- The tray on which a hospital robot carries 2 kg of meals, medicines or tools.
- Datum: the robot's neck axis and middle plane; heights from the tray's top.
- A flat steel bracket, 110 mm wide and ending 278 mm ahead, supports it 18 mm below the top. M4 screws come up through it at 42 mm to each side, 160 and 265 mm ahead.
- The robot's hands hold it, thumbs on top and palms beside it, 2.5 mm clear of its edges. An M4 screw from below pulls each one down, 92 mm to each side and 258 mm ahead. A hand may lie 2.5 mm off its place.
- The rear edge meets the curved chest, about 135 mm ahead.
- A loose silicone mat, 155 × 147 × 2 mm, must stay put and hold spills.
- Someone may lean on the middle of the front edge with 200 N, centred 295 mm ahead.
- Room: 230 mm wide, but 205 mm between the palms at the hand screws; 320 mm ahead.
- Wiped daily. Five a year.

Leaning on the front edge is the hard case, but the bracket reaches to 17 mm short of the load. The ledge has to bridge that: 200 N × 17 mm = 3.4 N·m, or about 15 MPa in the ribs. It touches the bracket only along the ribs, so its front rim also has to span the 84 mm between them: 200 N × 84 mm / 4 = 4.2 N·m, or about 17 MPa. Nylon, good for some 45 MPa, does it, and printing needs no mould for five a year. Paint makes it wipeable.

The mat lies in a well of 156 × 148 mm, 6 mm deep, so a 4 mm rim stands above it and keeps cups in, and on a level floor up to about 90 ml of a spill. Under the well I leave a 3 mm floor. The underside is hollow, with 3 mm ribs along both rows of screws that rest on the bracket. M4 inserts sit in 14 mm bosses on those ribs.

The hand holes are 9 mm for an M4 screw, which gives the 2.5 mm of shift; a wide washer must cover them. The rear edge follows the chest with a 0.6 mm gap, and the ledge is left solid there.

The model, in CadQuery:

```python
"""Ledge. z is the height above the floor, with the tray's top at 1009; y is 0 at the neck axis and negative ahead."""

import math
import cadquery as cq

WALL = 3  # walls, ribs and the floor under the well
WAIST_Z, CHEST_Z = 760, 1002
RIM_Z = 1350
RIM_TILT = 13.5
TORSO = [
    (WAIST_Z, 0, (7, -12, 110), (14, 0, 110), (7, 12, 110), 125),
    (825, 0, (24, -34, 93), (39, 0, 93), (18, 23, 98), 190),
    (910, 0, (56, -64, 62), (68, 3, 71), (38, 35, 85), 480),
    (CHEST_Z, 0, (86, -93, 38), (95, 10, 56), (60, 44, 77), 1000),
    (1100, 0, (105, -106, 26), (117, 22, 47), (78, 48, 73), 1400),
    (1215, 0, (113, -110, 22), (140, 32, 42), (96, 50, 70), 1400),
    (RIM_Z, RIM_TILT, (121, -114, 22), (170, 41, 40), (122, 57, 66), 1400),
]
LEDGE_Z, LEDGE_H, LEDGE_TIP_Y, LEDGE_CORNER, LEDGE_ROOT = 1009, 18, -307, (98, -295), (108, -120)
WELL = (156, 148)
WELL_Y = -217
WELL_R = 12
WELL_DEPTH = 6
LEDGE_SCREWS = [(x, y) for x in (-42, 42) for y in (-160, -265)]
HAND_SCREW, HAND_HOLE_D, HAND_WASHER = (92, -258), 9, (16, 4.5, 3)  # the hand may lie 2.5 off its place


def level(z):
    return cq.Workplane("XY", origin=(0, 0, z))


def bore(body, points, d, depth):
    """Holes that go up into the piece from its underside."""
    return body.cut(level(under).pushPoints(points).circle(d / 2).extrude(depth))


def outline(section, inset=0.0):
    """A section of the torso: six round corners joined by crowned flanks."""
    z, tilt, *corners, crown = section
    circles = [(cq.Vector(x, y), r - inset) for x, y, r in corners]
    circles += [(cq.Vector(-x, y), r - inset) for x, y, r in corners[::-1]]
    big, flanks, edges = crown - inset, [], []
    for (a, ra), (b, rb) in zip(circles, circles[1:] + circles[:1]):
        span, way = (b - a).Length, (b - a).normalized()
        along = ((big - ra) ** 2 - (big - rb) ** 2 + span**2) / (2 * span)
        centre = a + way * along + cq.Vector(-way.y, way.x) * math.sqrt((big - ra) ** 2 - along**2)
        flanks.append((centre, (a - centre).normalized(), (b - centre).normalized()))

    def arc(c, r, u, v):
        return cq.Edge.makeThreePointArc(c + u * r, c + (u + v).normalized() * r, c + v * r)

    for k, (centre, u, v) in enumerate(flanks):
        edges += [arc(*circles[k], flanks[k - 1][2], u), arc(centre, big, u, v)]
    return cq.Wire.assembleEdges(edges).moved(cq.Location((0, 0, z), (1, 0, 0), tilt))


def torso(inset=0.0):
    return cq.Workplane(obj=cq.Solid.makeLoft([outline(section, inset) for section in TORSO]))


def ledge_plan(z, grow=0.0):
    (x0, y0), (x1, y1) = LEDGE_ROOT, LEDGE_CORNER
    return (
        level(z)
        .moveTo(-x1 - grow, y1 - grow)
        .lineTo(-x0 - grow, y0)
        .lineTo(x0 + grow, y0)
        .lineTo(x1 + grow, y1 - grow)
        .threePointArc((0, LEDGE_TIP_Y - grow), (-x1 - grow, y1 - grow))
        .close()
    )


HAND_SCREWS = [(side * HAND_SCREW[0], HAND_SCREW[1]) for side in (1, -1)]

under = LEDGE_Z - LEDGE_H
floor = LEDGE_Z - WELL_DEPTH

pocket = (
    ledge_plan(under, -WALL)
    .extrude(floor - WALL - under)
    .cut(level(under).center(0, -120).rect(300, 40).extrude(LEDGE_H))
    .cut(level(under).pushPoints([(-42, -200), (42, -200)]).rect(WALL, 300).extrude(LEDGE_H))
)
pocket = bore(pocket, LEDGE_SCREWS, 14, LEDGE_H)
pocket = bore(pocket, HAND_SCREWS, HAND_WASHER[0] + 5, LEDGE_H)

well = level(floor).center(0, WELL_Y).rect(*WELL).extrude(WELL_DEPTH).edges("|Z").fillet(WELL_R)

ledge = (
    ledge_plan(under)
    .extrude(LEDGE_H)
    .edges("%CIRCLE")
    .fillet(2.5)
    .cut(pocket)
    .cut(well)
    .cut(torso(-0.6))
)
ledge = bore(ledge, LEDGE_SCREWS, 5, 9.5)  # M4 inserts
ledge = bore(ledge, HAND_SCREWS, HAND_HOLE_D, LEDGE_H)

result = ledge
```
